Inside a sealed plastic camera giving off 3 W, this part takes heat from two processors and the image sensor to the cover's wall, spaces the boards and anchors the cover against up to 2.1 N·m of tipping. Measured forward from the main board, y up, the sensor board's back lies at 6.3 mm and the lamp board's at 18.7 mm; the stack's screws pass at x ±16, y ±13, and M2 × 6 cover screws, their heads seated at 20.9 mm, arrive at x ±17, y ±6.5 through 3.7 mm holes in the lamp board, where the sensor board has 6.2 mm notches. The processors are 2.4 mm high at (−1.5, 13.8) and 0.9 mm high at (1.5, −2.6), with 9 × 9 × 1.5 mm thermal pads; the cover's bore has radius 27.8 mm at 3.15 mm and narrows forward by 4°, with two keys at x ±22 from y 16.6 up; an antenna forbids metal above y 18, a 12 mm flex passes at y −21.5, and two screw heads stand behind the sensor board at x ±15. Yearly need: 200,000.

Spreading heat and holding threads in one piece calls for metal, and the volume for die casting: aluminium A380, with draft on its walls.

A 2.4 mm plate lies between the boards, on spacers that reach 3.15 mm to each side of its back face. The two processors differ by 1.5 mm in height, so a pedestal of that height reaches the low one. Both pads are then squeezed from 1.5 to 1.15 mm. A shallow pocket in front takes gel behind the image sensor; a springy pad there could bend the board.

The skirt follows the cover's bore for 12 mm at a gap of 0.4 mm, to be filled with gel.  A straight edge at y 16.5 keeps metal from the antenna and clears the cover's keys, and a closed slot of 16 × 6 mm passes the flex.

Four pillars carry the lamp board. Their 3.4 mm spigots centre it. Tipping puts about 2,100 / (2 × 13) = 81 N on a screw, which has 4.5 mm of tapped thread.

The model, in FreeCAD:

```python
"""Heat sink.

z runs forward from the plate's back face, which lies 3.15 mm in front of the main board.
The heights that give the pillars' length and the skirt's radii run backward from the camera's front.
"""

from math import radians, tan

import FreeCAD as App
import Part
from FreeCAD import Vector

HEAD_R = 31
RIB = 1.2
SCREW_D = 2.2
CLEAR_D = 2.5
SHELL_H = 16.5
RECESS_H = 3.1
LEDGE_T = 2.2
POST_H, STACK_PITCH = 6, (32, 26)  # posts of the board stack
SEAM_GAP = 0.4
FRONT_H = 24
FACE_Z = 3.8
BORE_R, BORE_TAPER = 27.7, 4  # the cover's inside at the seam
WINDOW_T = 1.5
WINDOW_SUNK = 0.3
COVER_SCREW_D = 2
COVER_SCREW_PITCH = 0.4
HEAD_ROOM = 1.7
EAR_PITCH = 30
BOARD_T = 1
MODULE = (15.4, 15.4, 2.4)
MODULE_AT = (-1.5, 13.8)
VIDEO, VIDEO_AT = (10, 10, 0.9), (1.5, -2.6)
SINK_INSIDE_R, SINK_W, SINK_T, SINK_H, SPACER_R = 24.7, 33, 2.4, 12, 3
GEL_T, SENSOR_GEL_R = 0.4, 6.5
PILLAR_PITCH, PILLAR_R, SPIGOT_D, SPIGOT_H, TAP_DEPTH = (34, 13), 2.8, 3.4, 0.7, 5.6
PAD_W = 9
PAD_CORNER = 1
PAD_GAP = 0.75
PAD_POCKET = 0.4
MODULE_PAD_Y = 10.7
LEDGE_Z = SHELL_H - RECESS_H - LEDGE_T
SPACER_H = MODULE[2] + PAD_GAP
MAIN_Z = FRONT_H + LEDGE_Z - POST_H
SINK_Z = MAIN_Z - BOARD_T - SPACER_H
SHOULDER_Z = FRONT_H - SEAM_GAP
WINDOW_SEAT = FACE_Z + WINDOW_SUNK + WINDOW_T
LAMP_Z = WINDOW_SEAT + HEAD_ROOM + RIB + BOARD_T
PILLAR_H = SINK_Z - LAMP_Z
PAD_SEATS = [(MODULE_AT[0], MODULE_PAD_Y, 0), (*VIDEO_AT, VIDEO[2] - MODULE[2])]


def circles(body, z):
    """The full circles at a height."""
    return [
        edge
        for edge in body.Edges
        if len(edge.Vertexes) == 1 and abs(edge.CenterOfMass.z - z) < 0.001
    ]


def cover_bore_r(inset, z):
    """The radius of the cone inside the front cover at a height, inset from its wall."""
    return BORE_R - inset + (z - SHOULDER_Z) * tan(radians(BORE_TAPER))


def rounded_rect(width, height, radius, z):
    x, y = width / 2 - radius, height / 2 - radius
    corners = [
        Part.makeCircle(radius, Vector(cx, cy, z), Vector(0, 0, 1), start, start + 90)
        for cx, cy, start in ((x, y, 0), (-x, y, 90), (-x, -y, 180), (x, -y, 270))
    ]
    edges = []
    for corner, following in zip(corners, corners[1:] + corners[:1]):
        edges += [corner, Part.makeLine(corner.Vertexes[-1].Point, following.Vertexes[0].Point)]
    return Part.Wire(edges)


def tapered_rect(width, height, radius, length, taper):
    """A rounded block from z = 0 that narrows by the taper; a negative length runs down."""
    inset = abs(length) * tan(radians(taper))
    return Part.makeLoft(
        [
            rounded_rect(width, height, radius, 0),
            rounded_rect(width - 2 * inset, height - 2 * inset, radius - inset, length),
        ],
        True,
        True,
    )


def tapered_round(radius, length, taper):
    """A cone from z = 0 that narrows by the taper; a negative length runs down."""
    end_r = radius - abs(length) * tan(radians(taper))
    return Part.makeCone(radius, end_r, abs(length), Vector(), Vector(0, 0, length))


def at_corners(shape, pitch):
    """Four copies of a shape, a pitch apart in x and y."""
    return [
        shape.translated(Vector(x * pitch[0] / 2, y * pitch[1] / 2, 0))
        for x in (-1, 1)
        for y in (-1, 1)
    ]


def make_sensor_gel():  # behind the image sensor; it flows and has no spring, so the board stays flat and the focus holds
    return Part.makeCone(SENSOR_GEL_R, SENSOR_GEL_R + 0.3, SPACER_H - SINK_T + PAD_POCKET)


tapped = True

sink = Part.makeCone(cover_bore_r(GEL_T, SINK_Z), cover_bore_r(GEL_T, SINK_Z - SINK_H), SINK_H)
sink = sink.cut(tapered_round(SINK_INSIDE_R, SINK_H, -3).translated(Vector(0, 0, SINK_T)))
sink = sink.makeFillet(0.8, circles(sink, SINK_T))
sink = sink.rotated(Vector(), Vector(0, 0, 1), 90)  # the seams go to the open side

# open at the top, for the antenna and the plugs
opening = Part.makePolygon(
    [
        Vector(-HEAD_R, SINK_W / 2, 0),
        Vector(-HEAD_R, SINK_W / 2 + HEAD_R, 0),
        Vector(-HEAD_R, SINK_W / 2 + HEAD_R, SINK_H),
        Vector(-HEAD_R, SINK_W / 2 - SINK_H * tan(radians(3)), SINK_H),
        Vector(-HEAD_R, SINK_W / 2, 0),
    ]
)
sink = sink.cut(Part.Face(opening).extrude(Vector(2 * HEAD_R, 0, 0)))
# way of the flex
sink = sink.cut(tapered_rect(16, 6, 2, SINK_H, -3).translated(Vector(0, -SINK_W / 2 - 3, 0)))

for height in (SPACER_H, -SPACER_H):
    sink = sink.fuse(at_corners(tapered_round(SPACER_R, height, 3), STACK_PITCH)).removeSplitter()
sink = sink.makeFillet(0.5, circles(sink, 0))

pillar = Part.makeCone(PILLAR_R, PILLAR_R - 0.4, PILLAR_H)
sink = sink.fuse(at_corners(pillar, PILLAR_PITCH)).removeSplitter()
sink = sink.makeFillet(0.45, circles(sink, SINK_T))

spigot = Part.makeCylinder(SPIGOT_D / 2, SPIGOT_H, Vector(0, 0, PILLAR_H))
sink = sink.fuse(at_corners(spigot, PILLAR_PITCH))
if tapped:
    for diameter, depth in (
        (COVER_SCREW_D, TAP_DEPTH),
        (COVER_SCREW_D - COVER_SCREW_PITCH, TAP_DEPTH + 2 * COVER_SCREW_PITCH),
    ):
        bore = Part.makeCylinder(diameter / 2, depth, Vector(0, 0, PILLAR_H + SPIGOT_H - depth))
        sink = sink.cut(at_corners(bore, PILLAR_PITCH))

for height in (SPACER_H, -SPACER_H):
    sink = sink.cut(at_corners(tapered_round(CLEAR_D / 2, height, -3), STACK_PITCH))
for x in (-EAR_PITCH / 2, EAR_PITCH / 2):
    # room for the heads of the holder's screws
    sink = sink.cut(tapered_round(SCREW_D + 0.4, SPACER_H, -3).translated(Vector(x, 0, 0)))

# pedestal over the flat chip
pedestal = tapered_rect(PAD_W + 3, PAD_W + 3, 2 * PAD_CORNER, VIDEO[2] - MODULE[2], 15)
sink = sink.fuse(pedestal.translated(Vector(*VIDEO_AT, 0))).removeSplitter()
for seat in PAD_SEATS:
    pocket = tapered_rect(PAD_W + 0.4, PAD_W + 0.4, PAD_CORNER, PAD_POCKET, 15)
    sink = sink.cut(pocket.translated(Vector(*seat)))
sink = sink.cut(make_sensor_gel().translated(Vector(0, 0, SINK_T - PAD_POCKET)))

result = sink
Part.show(result)
```
